- Keeps hair and grit out of the plain bearing at the free end of a robot vacuum's brush roller.
- A 3 mm steel pin runs through it and turns with the roller at 1,300 rpm.
- On one side is the roller's cap: a flat-floored cup, 20.4 mm across. On the other is a fixed acetal block with a flat face 14 mm square. Cup floor and block face are 2 mm apart, but the block has 0.3 mm of end play under the pin's head, so this can grow to 2.3 mm.
- It must add little drag, since the roller has only 0.04 N m to sweep with.
- It is threaded on to the pin with the block at assembly, and is not greased.
- 100,000 a year.

Hair reaches a bearing by creeping along the pin, so the gap round the pin has to be filled with something that can rub dry. Felt does this: it lets the pin turn, catches fibres and presses only lightly. A rubber lip would seal tighter, but would drag more without grease.

The ring is 2.5 mm thick. One of 2 mm would just touch cup and block at their closest, but when the block slid out to the pin's head a gap of 0.3 mm would open, and a hair is only about 0.1 mm thick. At 2.5 mm the ring pushes the block out against the head and stays squeezed by 0.2 mm. The felt must be soft enough to push with 2 N at most: with friction of 0.3 at a mean radius of 4.5 mm, it then drags with 0.003 N m of the roller's 0.04. The pin's head turns against the block with the same 2 N: with friction of 0.2 at a mean radius of 2 mm, that adds 0.0008 N m. Together they take under a tenth of the roller's torque. Its outside diameter is 13 mm. That keeps it on the block's 14 mm face, where its edge can't catch on a corner, and well clear of the cup's rim. The edge rubs at pi x 13 mm x 21.7 turns a second = 0.9 m/s.

The hole is 3.2 mm, 0.1 mm clear round the pin, so the ring slides on easily. With a plain flat shape, it is cut from sheet on a steel-rule die.

The part in OpenSCAD (millimetres):

```openscad
// Felt seal: keeps hair out of the bearing

$fn = 96;

eps = 0.01;

felt_d = 13;
hole_d = 3.2;
felt_h = 2.5;  // uncompressed; the space between cup and block is 2.3 at most

module felt_seal() {
    difference() {
        cylinder(d = felt_d, h = felt_h);
        translate([0, 0, -eps])
            cylinder(d = hole_d, h = felt_h + 2 * eps);
    }
}

felt_seal();
```
